An oven of up to 17 kg, with a 3 kg dish inside, stands on four hollow plastic feet and must neither slide on a worktop nor scratch it. Each foot has a flat underside at least 38 mm across, 3 mm thick, with a 7 mm hole in its middle and free space above. Design what goes under the foot: it may lift it by up to 5 mm, carries about 50 N, or 100 N if the oven rocks on two feet, and has to stay on when the oven is dragged. It gets warm, not hot, and meets water and kitchen grease; 80,000 are needed a year.

Grip, a soft face and a fastening can all come from one piece of rubber. I took nitrile rubber (NBR) of about 60 Shore A, pressed in a mould from a weighed slug. It stands water, warmth and kitchen grease. EPDM stands water and warmth too, but grease swells and softens it, and with it the barb that holds the pad.

The pad is a disc 34 mm across and 3 mm thick, which stays inside the foot's flat. Its lower face is 32 mm across, so 50 N gives 50 / 804 mm² = 0.06 MPa, and even 100 N hardly squeezes it. The edge slopes, which also lets it leave the mould.

A 7 mm stem fills the hole through the 3 mm floor. Above it a barb 8.6 mm across holds the pad, 0.8 mm beyond the hole all round. It tapers to 5 mm over 4 mm of height, so a thumb can push it through. Rubber lets this barb strip out of its mould half without slides. No glue or screw is needed.

The part in FreeCAD (millimetres):

```python
"""Foot pad, of nitrile rubber (NBR), about 60 Shore A, which stands kitchen grease."""

import FreeCAD as App
import Part
from FreeCAD import Vector

BASE_T = 3
PAD_H = 3
PAD_D, PAD_STEM_D, PAD_BARB_D, PAD_BARB_H = 34, 7, 8.6, 4

stem, top = PAD_STEM_D / 2, PAD_H + BASE_T
pad = Part.makeCone(PAD_D / 2 - 1, PAD_D / 2, PAD_H)
pad = pad.multiFuse([
    Part.makeCylinder(stem, BASE_T, Vector(0, 0, PAD_H)),
    Part.makeCone(PAD_BARB_D / 2, stem - 1, PAD_BARB_H, Vector(0, 0, top)),
]).removeSplitter()

result = pad
Part.show(result)
```
